Closes the rod end of a 63 mm air cylinder in a gripper body, and guides the rod. 600 a year.

- Datum: the gland's inner face, with distances outwards.
- The bore is 64 mm here, and opens by a cone to 65 mm between 13.5 and 15 mm.
- A tube, 64 mm outside and 58 inside, stands behind the gland at 18 mm and takes its thrust.
- Air enters through 4 mm holes in the bore's wall, centred within 0.5 mm of the datum.
- The rod is 16 mm, ground, with 100 mm of stroke. Bought parts for it: a lined bush 16 × 18 × 8, an O-ring 16 × 2.5, and a press-in scraper 22 mm across with a 3 mm case. An O-ring 60 × 2 seals the bore.
- At the end of its stroke the piston lands on the inner face with a soft ring, 22 to 36 mm across, at up to 2.5 kN.
- Pressure: 8 bar at most. Dirt can reach the outer side.

Rod, bush and both seals must share one axis, so everything that guides or seals is turned in one chucking, from 6061.

Within the 18 mm of length the bush sits innermost in its 18 mm seat. The rod's O-ring follows in a groove from 9.8 to 13.2 mm, and the scraper closes the outer end. Between them the bore is 16.4 mm, so the rod touches only the bush and the seals.

Outside, the body is 63.94 mm across. Its first 2.5 mm narrow to 58 mm, because the air holes open right there and would otherwise be partly covered. A flange 3 mm thick and 64.8 mm across meets the bore's cone and stops the gland from sliding inwards, with 0.3 mm of end play.

At 8 bar the air pushes it out with 3,016 mm² × 0.8 MPa = 2.4 kN, which the flange passes to the tube. The flat inner face takes the piston's ring at about 4 MPa.

CAD program (FreeCAD, mm):

```python
"""Gland."""

import FreeCAD as App
import Part
from FreeCAD import Vector

GLAND_SEAT = 64
MOUTH = 65
GLAND_LENGTH = 18
GLAND_FLANGE = 3
ROD_D = 16
NOSE_D, GLAND_D = 58, GLAND_SEAT - 0.06  # the narrow nose lets the air past
GLAND_OUTSIDE = [(NOSE_D / 2, 0), (NOSE_D / 2, 2.5), (31.5, 2.5), (GLAND_D / 2, 3.5), (GLAND_D / 2, GLAND_LENGTH - GLAND_FLANGE),
                 (MOUTH / 2 - 0.1, GLAND_LENGTH - GLAND_FLANGE), (MOUTH / 2 - 0.1, GLAND_LENGTH)]
BUSH_D, BUSH_LENGTH, GLAND_BORE = 18, 8, 16.4
SCRAPER_D = 22
SCRAPER_CASE = 3
GLAND_INSIDE = [(BUSH_D / 2 + 0.4, 0), (BUSH_D / 2, 0.7), (BUSH_D / 2, BUSH_LENGTH), (GLAND_BORE / 2, BUSH_LENGTH), (GLAND_BORE / 2, GLAND_LENGTH)]
SCRAPER_SEAT = [(SCRAPER_D / 2 + 0.3, GLAND_LENGTH), (SCRAPER_D / 2, GLAND_LENGTH - 0.5), (SCRAPER_D / 2, GLAND_LENGTH - SCRAPER_CASE)]
GLAND_GROOVE, ROD_SEAL_GROOVE = (6, 8.7, 60.9), (9.8, 13.2, 20.1)


def turned(outline):
    """Revolves (radius, z) points about z."""
    points = [Vector(r, 0, z) for r, z in outline]
    face = Part.Face(Part.makePolygon(points + points[:1]))
    return face.revolve(Vector(0, 0, 0), Vector(0, 0, 1), 360)


def solid_round(outline):
    return turned([(0, outline[0][1]), *outline, (0, outline[-1][1])])


def groove(z0, z1, root, mouth):
    return turned([(root / 2, z0), (mouth / 2, z0), (mouth / 2, z1), (root / 2, z1)])


gland = solid_round(GLAND_OUTSIDE)
gland = gland.cut(solid_round(GLAND_INSIDE))
gland = gland.cut(solid_round(SCRAPER_SEAT))
gland = gland.cut(groove(*GLAND_GROOVE, MOUTH))
gland = gland.cut(groove(*ROD_SEAL_GROOVE, ROD_D))

result = gland.removeSplitter()
Part.show(result)
```
